- Closes the far end of a linear module, carries the screw's support bearing and serves as the end stop.
- Datum: rail end face x = 0, outward positive; y from the centre; z from the bench.
- M3 threads in the rail at y ±26, z 4.5 and 17; 3 mm dowels at y ±26, z 10.75, 4 proud. The plate must be able to shift about 0.1 mm to follow the screw.
- Bearing 13 x 5 at z 23, from x = 3 to 8, free to slide lengthwise. The shaft ends at 10.5.
- Two 7 mm bumpers strike at y ±12, z 17.5, with 1,070 N together.
- A grease nipple, 6.4 across its corners, faces the plate at y 11.5, z 28. A grease gun must reach it, and it comes up to the plate together with the bumpers.
- A cover lies on top at z 44.5, with M3 screws at x = 7.5, y ±12.
- Nothing may stand beyond x = 13. Need: 1,200 a year.

The shaft ends 10.5 from the rail, so an 11 mm plate covers it. It is milled from flat aluminium bar, with rail face and bearing seat cut in one set-up to keep them square.

The 13 mm bore runs straight through, so the bearing can slide as the screw grows. An 8 mm hole lets the grease gun in, and the nipple enters it when the bumpers squash.

Notches at the lower corners thin the plate to 5 mm under the rail screws and sink their heads below the outer face. The stop load bends the plate most there: 535 N x 4 mm on a section 20.5 x 5 gives about 25 MPa, which is low for 6061.

Dowel holes of 3.3 give 0.15 of float each way, so the plate can be tightened where the screw wants it. Black anodising protects all but the rail face.

CAD program (CadQuery, mm):

```python
"""End plate."""

from math import radians, tan
import cadquery as cq

PITCH = {2.5: 0.45, 3: 0.5, 4: 0.7, 5: 0.8}
CLEARANCE = {2.5: 2.9, 3: 3.4, 4: 4.5, 5: 5.5}
drill_point = 118
mouth = 0.4  # chamfer at the mouth of tapped holes and seats
edge_break = 0.3
rail_length = 300
foot_chamfer = 1
end_screw_y, end_screw_z = 26, (4.5, 17)
end_screws = [(s * end_screw_y, z) for s in (-1, 1) for z in end_screw_z]
dowel_slip = 3.3  # the plate floats 0.15 each way on the 3 mm dowels, so that it can follow the screw
dowels = [(s * end_screw_y, sum(end_screw_z) / 2) for s in (-1, 1)]
axis_z = 23
tail_od = 13
housing_width, housing_bottom, housing_top = 59.5, 0.5, 44.5
housing_chamfer = 2.5
plate_thickness, plate_flange = 11, 5
plate_notch_y, plate_notch_top, plate_notch_corner = 22, 21, 3.5
grease_hole_d = 8
port_y, port_z = 11.5, 28
cover_length = 321
cover_hole_inset, cover_hole_rows, cover_thread_depth = 3.5, 24, 6
cover_hole_x = [rail_length + plate_thickness - cover_length + cover_hole_inset, rail_length + plate_thickness - cover_hole_inset]


def mirrored(points):
    """A whole outline from its right half."""
    return points + [(-u, v) for u, v in reversed(points) if u]


def turned(profile):
    """A solid of revolution about z from points (r, z)."""
    return cq.Workplane("XZ").polyline(profile).close().revolve(360, (0, 0, 0), (0, 1, 0))


def point_length(d):
    return d / 2 / tan(radians(drill_point / 2))


def drilled_depth(d, depth):
    """The tap drill goes two pitches deeper than the thread."""
    return depth + 2 * PITCH[d]


def tapped_hole(d, depth):
    """Cutter for a blind thread under z = 0."""
    core, bottom = d - PITCH[d], drilled_depth(d, depth)
    return turned([(0, 0), (d / 2 + mouth, 0), (d / 2, -mouth), (d / 2, -depth), (core / 2, -depth), (core / 2, -bottom), (0, -bottom - point_length(core))])


housing_outline = mirrored([
    (housing_width / 2 - foot_chamfer, housing_bottom), (housing_width / 2, housing_bottom + foot_chamfer),
    (housing_width / 2, housing_top - housing_chamfer), (housing_width / 2 - housing_chamfer, housing_top)])


def make_end_plate():
    """x = 0 is its face on the rail."""
    plate = (
        cq.Workplane("YZ")
        .polyline(housing_outline).close()
        .extrude(plate_thickness)
        .faces("|X").edges().chamfer(edge_break)
    )
    # Notches for the screw heads
    notches = (
        cq.Workplane("YZ").workplane(offset=plate_flange)
        .pushPoints([(-housing_width / 2, 0), (housing_width / 2, 0)])
        .rect(housing_width - 2 * plate_notch_y, 2 * plate_notch_top)
        .extrude(plate_thickness)
        .edges("|X").fillet(plate_notch_corner)
    )
    plate = plate.cut(notches)
    # Holes from the rail face, placed by (z, y)
    plate = (
        plate.copyWorkplane(cq.Workplane("ZY"))
        .pushPoints([(axis_z, 0)])
        .cskHole(tail_od, tail_od + 2 * mouth, 90)
        .pushPoints([(port_z, port_y)])
        .cskHole(grease_hole_d, grease_hole_d + 2 * edge_break, 90)
        .pushPoints([(z, y) for y, z in end_screws])
        .hole(CLEARANCE[3])
        .pushPoints([(z, y) for y, z in dowels])
        .cskHole(dowel_slip, dowel_slip + 2 * edge_break, 90)
    )
    cover_hole = tapped_hole(3, cover_thread_depth)
    for s in (-1, 1):
        plate = plate.cut(cover_hole.translate((cover_hole_x[1] - rail_length, s * cover_hole_rows / 2, housing_top)))
    return plate


result = make_end_plate()
```
